This part ties together the side rails of a 43 kg underwater crawler (12 a year) and takes a 2200 N aft haul from a stern post, 67 mm above its top face; the post's nose is bolted under the bridge. With x aft from the front axle and y right from the midplane, in mm, it meets M5 rail threads at y ±141, x −100/5/96/235 and y 141, x 360/432, crossmember threads at (446,±36), and 4 mm rail dowels at (46,−141) and (396,−141). It carries lamp clamps (M5, x 40/73, y ±52/±112), saddles (M5, x −20, y ±33/±131), 10 mm post spigots (x −27/9/131/167, y 11), hose stand (4.8 mm screws, x −24/8, y −16), camera bracket (M5, x 175/189, y −11), cradle (M5, x 360/432, y −141/−29), bridge (M8, x 272, y ±114), stern post (M8, x 473/493, y 11), cable clip (M6, (114,−129)) and M4 earth and anodes at (272,−52), (270,70), (474,90); wheels start at y ±177, leads rise at (222,−8) through a grommet made for a 40 mm hole, and a 38 mm hose neck dips in ahead of x −135.

Nearly every interface is a hole in one plane, so this is a flat plate: 6061-T6, laser-cut, then drilled, reamed, countersunk and tapped, with the one dowel slot milled. Aluminium keeps it near 3 kg.

The plate is 6 mm thick. That gives an M5 thread 7.5 turns, and the haul bears on the two stern M8 holes with only 2200/(2 × 8 × 6) = 23 MPa. Bending asks more. The haul's lever makes 2200 × 67 = 147,000 N mm, which the bridge, 211 mm ahead of the post's foot, holds with 700 N. The foot presses as hard on the plate, 32 mm behind the crossmember's rear face. Over a strip 84 mm wide that is 700 × 32/(84 × 6²/6) = 44 MPa, against a yield of about 240 MPa.

It is 330 mm wide, which leaves 12 mm to each wheel, and 670 mm long, ending 12 mm behind the last stern screw. The front edge has a notch 30 mm deep and 56 mm wide for the hose neck. A 40 mm hole passes the leads.

Four rounded windows drain the top and save about 35,700 mm² × 6 mm of metal, about 0.6 kg. The rear dowel has a round reamed hole. The front one has a slot drawn out 2 mm along the rail, so a small pitch error does not bind the plate.

The model, in build123d:

```python
"""Deck."""

from build123d import *

CLEAR = {3: 3.4, 4: 4.5, 5: 5.5, 6: 6.6, 8: 9, 10: 11}  # ISO 273 clearance holes
Z = Vector(0, 0, 1)
DOWN = (Align.CENTER, Align.CENTER, Align.MAX)
DECK_X = (-165, 505)
DECK_HALF = 165
DECK_T = 6
DECK_NOTCH, DECK_CABLE_HOLE, GROMMET_HOLE = (30, 56), (222, -8), 40
DECK_WINDOWS = [(365, 62, 136, 124), (396, -85, 92, 64), (170, 82, 144, 76), (126, -82, 56, 44)]  # drains: x, y, length, width
RAIL_Y, RAIL_T = 136, 10  # inner face of a side rail
RAIL_MID = RAIL_Y + RAIL_T / 2
CROSS_X = (152, 446)
CROSS_DECK_Y = 36
DECK_SCREW_X, CRADLE_SCREW_X = (-100, 5, 96, 235), (360, 432)
DOWEL_D = 4
DECK_DOWEL_X = (46, 396)
DOWEL_SLIP, DOWEL_SLOT = DOWEL_D + 0.03, 2  # the reamed hole that goes over a dowel; the deck's front one is drawn out along the rail
DECK_EARTH = (272, -52)
ANODES = [(270, 70), (474, 90)]
STAY_Y = 11
STAY_LEG = (465, 501)
STAY_FEET = [(STAY_LEG[0] + 8, STAY_Y), (STAY_LEG[1] - 8, STAY_Y)]
LAMP_Y = 82
UPPER_Y = 44
REAR_Y = -85
LAMP_CLAMP_W = 32
LAMP_CLAMP_X = (24, 57)
LAMP_FOOT = 30
UPPER_CLAMP_X = (-37, 121)
POST_OFFSET = -33
POST_AT = (10, 46)
POST_SPIGOT = (10, 5)  # it stands in the deck with 0.1 of play
REAR_FOOT = 43
CRADLE_HOLE = RAIL_MID + REAR_Y - REAR_FOOT  # from the channel's back to its foot screws
SADDLE_X = -30
SADDLE_W = 20
SADDLE_SCREW = 49
BRIDGE_X = 262
BRIDGE_T = 20
BRIDGE_LEG = 114
STAND_Y = -16
STAND_SCREW_X = (-24, 8)
SHELF_X = 182
SHELF_W = 28
SHELF_FOOT_HOLE = -11
CLIP_AT = (114, -129)


def holes(points, normal, d, depth):
    """Holes from these points into a face that looks along the normal."""
    with Locations(*[Plane(tuple(p), z_dir=normal) for p in points]):
        Cylinder(d / 2, depth, align=DOWN, mode=Mode.SUBTRACT)


def countersunk(points, normal, m, depth):
    """Holes for ISO 10642 screws."""
    holes(points, normal, CLEAR[m], depth)
    with Locations(*[Plane(tuple(p), z_dir=normal) for p in points]):
        Cone(0.5 * m, 1.12 * m, 0.62 * m, align=DOWN, mode=Mode.SUBTRACT)


def deck_holes():
    """The deck's holes by kind, as x and y."""
    rails = [(x, side * RAIL_MID) for x in DECK_SCREW_X for side in (-1, 1)] + [(x, RAIL_MID) for x in CRADLE_SCREW_X]
    return {
        "sunk": rails + [(CROSS_X[1], side * CROSS_DECK_Y) for side in (-1, 1)],
        "dowels": [(x, -RAIL_MID) for x in DECK_DOWEL_X],
        "cradle": [(x, -RAIL_MID) for x in CRADLE_SCREW_X],
        "cradle far": [(x, REAR_Y + REAR_FOOT + CRADLE_HOLE) for x in CRADLE_SCREW_X],
        "lamps": [(x + LAMP_CLAMP_W / 2, side * LAMP_Y + a * LAMP_FOOT) for side in (-1, 1) for x in LAMP_CLAMP_X for a in (-1, 1)],
        "saddles": [(SADDLE_X + SADDLE_W / 2, side * LAMP_Y + a * SADDLE_SCREW) for side in (-1, 1) for a in (-1, 1)],
        "posts": [(x + at, UPPER_Y + POST_OFFSET) for x in UPPER_CLAMP_X for at in POST_AT],
        "stand": [(x, STAND_Y) for x in STAND_SCREW_X],
        "shelf": [(SHELF_X + a * SHELF_W / 4, SHELF_FOOT_HOLE) for a in (-1, 1)],
        "bridge": [(BRIDGE_X + BRIDGE_T / 2, side * BRIDGE_LEG) for side in (-1, 1)]}


at = deck_holes()
top = lambda points: [(x, y, DECK_T) for x, y in points]
with BuildPart() as deck:
    with BuildSketch():
        with Locations((sum(DECK_X) / 2, 0)):
            RectangleRounded(DECK_X[1] - DECK_X[0], 2 * DECK_HALF, 2)
        with Locations((DECK_X[0], 0)):
            RectangleRounded(2 * DECK_NOTCH[0], DECK_NOTCH[1], 12, mode=Mode.SUBTRACT)  # the neck dips in here
        with Locations(DECK_CABLE_HOLE):
            Circle(GROMMET_HOLE / 2, mode=Mode.SUBTRACT)  # the leads of the motors and the thickness array
        for x, y, length, width in DECK_WINDOWS:
            with Locations((x, y)):
                RectangleRounded(length, width, 12, mode=Mode.SUBTRACT)
        with Locations(at["dowels"][0]):
            SlotCenterToCenter(DOWEL_SLOT, DOWEL_SLIP, mode=Mode.SUBTRACT)
    extrude(amount=DECK_T)
    countersunk(top(at["sunk"]), Z, 5, DECK_T)
    holes(top(at["cradle"] + at["lamps"] + at["stand"]), Z, CLEAR[5], DECK_T)
    holes(top([CLIP_AT]), Z, CLEAR[6], DECK_T)
    holes(top(at["posts"]), Z, POST_SPIGOT[0], DECK_T)
    holes(top(at["dowels"][1:]), Z, DOWEL_SLIP, DECK_T)
    holes(top(at["bridge"] + STAY_FEET), Z, CLEAR[8], DECK_T)
    holes(top(at["cradle far"] + at["saddles"] + at["shelf"]), Z, 5, DECK_T)  # tapped M5
    holes(top([DECK_EARTH, *ANODES]), Z, 4, DECK_T)  # tapped M4

result = deck.part
```
